- A fixed stop inside a lamp's column. It limits the turn and the drop of a plastic bush that slides in the column and carries the light.
- The column is a steel tube, 25.4 mm outside and 23 mm inside, with a 6 mm radial hole reamed through one wall.
- Measured from the tube's axis, the bush has a radius of 11 mm. The floor of its slot is two flats, each 6.5 mm from the axis, which meet in a ridge at 7.5 mm. The bush can shift 0.5 mm sideways. The pin must always engage the slot's sides and never touch its floor, because a mains cord runs behind it.
- Leather is glued over the tube, so the outside must end up smooth.
- Loads: 4 N·m of twist by hand, and 1.2 kg falling 180 mm.
- 1,200 a year.

The pin's reach decides the design. Its tip stands 8.2 mm from the tube's axis, 0.7 mm clear of the ridge in the slot's floor. With the bush shifted 0.5 mm towards it, 0.2 mm remains. With the bush shifted away, the pin still overlaps the slot's sides by 1.9 mm, its chamfer included.

A twist of 4 N·m acts at a radius of about 9.6 mm, so the pin sees some 420 N. Over its 6 mm section that is 15 MPa in shear. The blow of the fall, about 2 J, is to be tested.

It is turned from S235, which can be welded to the tube. The diameter is 6 mm p6 (6.012 to 6.020 mm), drawn at its middle, 6.016 mm. The tube's designer is asked to have the hole reamed to H7 (6.000 to 6.012 mm). That is a light press fit, with at most 0.02 mm of interference, which holds the pin while it is welded from outside. A pin of 6.04 mm would have up to 0.04 mm, a heavy press fit, which could bow the tube's 1.2 mm wall inwards. At 4.1 mm long, its outer end lies 0.4 mm below the tube's crown. The weld fills that hollow and is dressed smooth for the leather. A 0.4 mm chamfer on the tip leads it into the hole.

The model, in FreeCAD:

```python
"""Stop pin. Its tip, on z = 0, stays inside the bush's slot at every height, away from the cord."""

import FreeCAD as App
import Part
from FreeCAD import Vector

EDGE = 0.4
PIN_D = 6
PIN_L = 4.1
PIN_TIGHT = 0.016  # middle of p6, a light press fit in an H7 hole

radius = (PIN_D + PIN_TIGHT) / 2

tip = Part.makeCone(radius - EDGE, radius, EDGE)
shank = Part.makeCylinder(radius, PIN_L - EDGE, Vector(0, 0, EDGE))

result = tip.fuse(shank).removeSplitter()
Part.show(result)
```
